- Base of a closed linear table, 291 mm long; 800 a year. Datum: middle of the underside at the drive end (x across, y along, z up).
- Two guide rails, 9 mm wide, at x ±29, z 11.5; 13 M3 screws each, every 20 mm from y 25.5. One rail needs a straight reference.
- Screw axis at z 23. Its moving bracket sweeps an 18 mm radius; carriage legs and their screws reach x ±39.3 up to z 27.8, with 8.5 mm necks rising at x ±29.
- Sealing strips, 16 mm wide, lie at z 37 on 3 × 1.5 mm magnets.
- End pieces: 4 mm dowels (±25, 6), M4 (±42.5, 32.8), M5 (±34.5, 7).
- Bed: M5 on 75 × 150 mm, or toe clamps. Sensors use M4 square nuts.
- 1/8 NPT air port; grease needle, 1.8 mm, entering from the right at y 103.5, z 23.5.
- Carries 1,670 N down. Dry, dusty; IP30.

One constant section has to hold rails, strips and side fittings over 291 mm, so it is an extrusion in 6063-T6, anodised. Milling it from solid would turn almost two thirds of the blank into chips.

The rail seats are milled at z 11.5. The right one has a shoulder 1.2 mm high as the reference. The left shoulder stands 0.2 mm clear, so that the carriage can set that rail parallel. Between them, a trough of 18.8 mm radius clears the bracket by 0.8 mm and leaves 4.2 mm of floor.

The walls turn in at the top to x ±34.4 and carry one magnet each. Two T-slots per side take the square nuts, and toe clamps grip the lower ones. The bed's M5 threads are blind, 8 mm deep in an 11 mm floor. Four spare M5 holes go right through it, and the bed covers them. The grease hole, 2.4 mm, passes the needle but not IP30's 2.5 mm probe. The air port goes through the floor near the drive end.

CAD program (build123d, mm):

```python
"""Body."""

from build123d import *

TRAVEL = 100
OVERTRAVEL = 3  # at each end, up to the bumpers
HALF_W = 47.5
DEAD_L = 191
BODY_L = TRAVEL + DEAD_L
BODY_TOP = 37
AXIS_Z = 23
SIDES = (-1, 1)
PITCH = {2.5: 0.45, 3: 0.5, 4: 0.7, 5: 0.8}
CLEAR = {2.5: 2.9, 3: 3.4, 4: 4.5, 5: 5.5}
COUNTERBORE = {3: 6, 4: 7.5, 5: 9.5}
RUN_OUT = 1.6  # pitches of core hole under a blind thread
LEAD_IN = 0.3
DOWEL_GRIP = 0.02  # a hole that holds its dowel is reamed this much under size
DIE_R = 0.4  # corners of the extrusions
RAIL_X, RAIL_Z = 29, 11.5
RAIL_W = 9
RAIL_PITCH = 20
RAIL_END = 7.5
RAIL_HOLES = BODY_L // RAIL_PITCH - 1
RAIL_L = (RAIL_HOLES - 1) * RAIL_PITCH + 2 * RAIL_END
RAIL_TAP = 6.5
FLOOR_Z, TROUGH_R, WALL_X = 11, 18.8, 40
SHOULDER_W, SHOULDER_H = 1.5, 1.2  # the right rail's reference edge
SET_BACK = 0.2  # the left shoulder stands clear, so that the carriage sets the left rail parallel to the right one
RIB_X, RIB_Z = 38.3, 29.5  # the wall thickens round the upper end screws
SLOT_HALF, LIP_Z = 5.4, 33  # the slots that the carriage's necks run in
MAGNET_W, MAGNET_T = 3, 1.5
T_SLOT_Z, T_SLOT_MOUTH, T_SLOT_LIP, T_SLOT_W, T_SLOT_DEPTH = (6.5, 24), 4.4, 1.5, 8, 5  # for M4 square nuts, DIN 562
BASE_THREAD_X, BASE_PITCH, BASE_TAP = 37.5, 150, 8  # blind M5 in the underside
BASE_HOLE_X, BASE_HOLE_SEAT = 18, 5  # M5 from inside, a third way, for which the cover is drawn out
PORT_X, PORT_Y = 16, 15  # air purge through the floor, at the end that overhangs the bed
PORT_D = 10
END_PIN_D = 4
END_PIN_X = 25
END_PIN_Z = 6
END_PIN_SEAT = 7
END_SCREWS = ((4, 42.5, 32.8, 4.2, 10), (5, 34.5, 7, 5.5, 11.5))  # thread, x, z, counterbore depth, tapped depth
FLANGE_T = 10
FLANGE_Y = 6
PAD_L = 129
STOP_Y = (BODY_L - PAD_L - TRAVEL) / 2 - OVERTRAVEL
NIPPLE_Z = 0.5
NOZZLE_HOLE_D = 2.4
NOZZLE_HOLE = (HALF_W - T_SLOT_DEPTH, STOP_Y + PAD_L / 2 + FLANGE_Y + FLANGE_T / 2, AXIS_Z + NIPPLE_Z)
UP = (0, 0, 1)
DOWN = (0, 0, -1)
RIGHT = (1, 0, 0)
FRONT = (0, -1, 0)
BACK = (0, 1, 0)
BELOW = (Align.CENTER, Align.CENTER, Align.MAX)


def pair(x, y, z):
    return [(side * x, y, z) for side in SIDES]


RAIL_SCREWS = [p for k in range(RAIL_HOLES) for p in pair(RAIL_X, (BODY_L - RAIL_L) / 2 + RAIL_END + k * RAIL_PITCH, RAIL_Z)]
BASE_HOLES = [p for end in SIDES for p in pair(BASE_HOLE_X, (BODY_L + end * BASE_PITCH) / 2, FLOOR_Z)]
BASE_THREADS = [p for end in SIDES for p in pair(BASE_THREAD_X, (BODY_L + end * BASE_PITCH) / 2, 0)]


def across(y):
    """The section plane at y: sketch x is x, sketch y is z, and it looks toward the motor."""
    return Plane.XZ.offset(-y)


def mouths(points, way):
    return Locations(*[Plane(p, z_dir=way).location for p in points])


def both_sides(half):
    return [*half, *[(-x, z) for x, z in reversed(half)]]


def core_depth(d, depth):
    return round(depth + RUN_OUT * PITCH[d], 1)


def drill(points, way, d, depth, lead_in=0):
    """Holes in the face that looks that way."""
    with mouths(points, way):
        Cylinder(d / 2, depth, align=BELOW, mode=Mode.SUBTRACT)
        if lead_in:
            Cone(d / 2, d / 2 + lead_in, lead_in, align=BELOW, mode=Mode.SUBTRACT)


def tap(points, way, d, depth, lead_in=0):
    """Blind threads, with the core hole that runs on under them."""
    drill(points, way, d - PITCH[d], core_depth(d, depth))
    drill(points, way, d, depth, lead_in)


def body_section():
    rail_in, rail_out, slot = RAIL_X - RAIL_W / 2, RAIL_X + RAIL_W / 2, RAIL_X + SLOT_HALF
    shoulder, rebate = RAIL_Z + SHOULDER_H, BODY_TOP - MAGNET_T
    with BuildSketch() as section:
        Polygon(*both_sides([
            (HALF_W, 0), (HALF_W, BODY_TOP), (slot + MAGNET_W, BODY_TOP), (slot + MAGNET_W, rebate), (slot, rebate), (slot, LIP_Z),
            (RIB_X, LIP_Z), (RIB_X, RIB_Z), (WALL_X, RIB_Z - 1), (WALL_X, FLOOR_Z), (rail_out, FLOOR_Z), (rail_out, RAIL_Z),
            (rail_in, RAIL_Z), (rail_in, shoulder), (rail_in - SHOULDER_W, shoulder), (rail_in - SHOULDER_W, FLOOR_Z)]), align=None)
        with Locations((0, AXIS_Z)):
            Circle(TROUGH_R, mode=Mode.SUBTRACT)
        with Locations((-rail_in, RAIL_Z)):
            Rectangle(SET_BACK, SHOULDER_H, align=Align.MIN, mode=Mode.SUBTRACT)
        with Locations(*[(side * (HALF_W - T_SLOT_LIP / 2), z) for side in SIDES for z in T_SLOT_Z]):
            Rectangle(T_SLOT_LIP, T_SLOT_MOUTH, mode=Mode.SUBTRACT)
        with Locations(*[(side * (HALF_W - (T_SLOT_LIP + T_SLOT_DEPTH) / 2), z) for side in SIDES for z in T_SLOT_Z]):
            Rectangle(T_SLOT_DEPTH - T_SLOT_LIP, T_SLOT_W, mode=Mode.SUBTRACT)
        fillet([v for v in section.vertices() if abs(v.X) >= RIB_X - 0.01 and v.Y > 0 or abs(v.Y - LIP_Z) < 0.01], DIE_R)
    return section.sketch


with BuildPart() as body:
    extrude(across(0) * body_section(), BODY_L, dir=BACK)
    tap(RAIL_SCREWS, UP, 3, RAIL_TAP)
    drill(BASE_HOLES, UP, COUNTERBORE[5], FLOOR_Z - BASE_HOLE_SEAT)
    drill(BASE_HOLES, UP, CLEAR[5], FLOOR_Z)
    tap(BASE_THREADS, DOWN, 5, BASE_TAP, LEAD_IN)
    drill([(PORT_X, PORT_Y, 0)], DOWN, PORT_D, FLOOR_Z)
    drill([NOZZLE_HOLE], RIGHT, NOZZLE_HOLE_D, HALF_W - T_SLOT_DEPTH - WALL_X)
    for y, way in ((0, FRONT), (BODY_L, BACK)):
        drill(pair(END_PIN_X, y, END_PIN_Z), way, END_PIN_D - DOWEL_GRIP, END_PIN_SEAT, LEAD_IN)  # reamed
        for d, x, z, _, depth in END_SCREWS:
            tap(pair(x, y, z), way, d, depth)

result = body.part
```
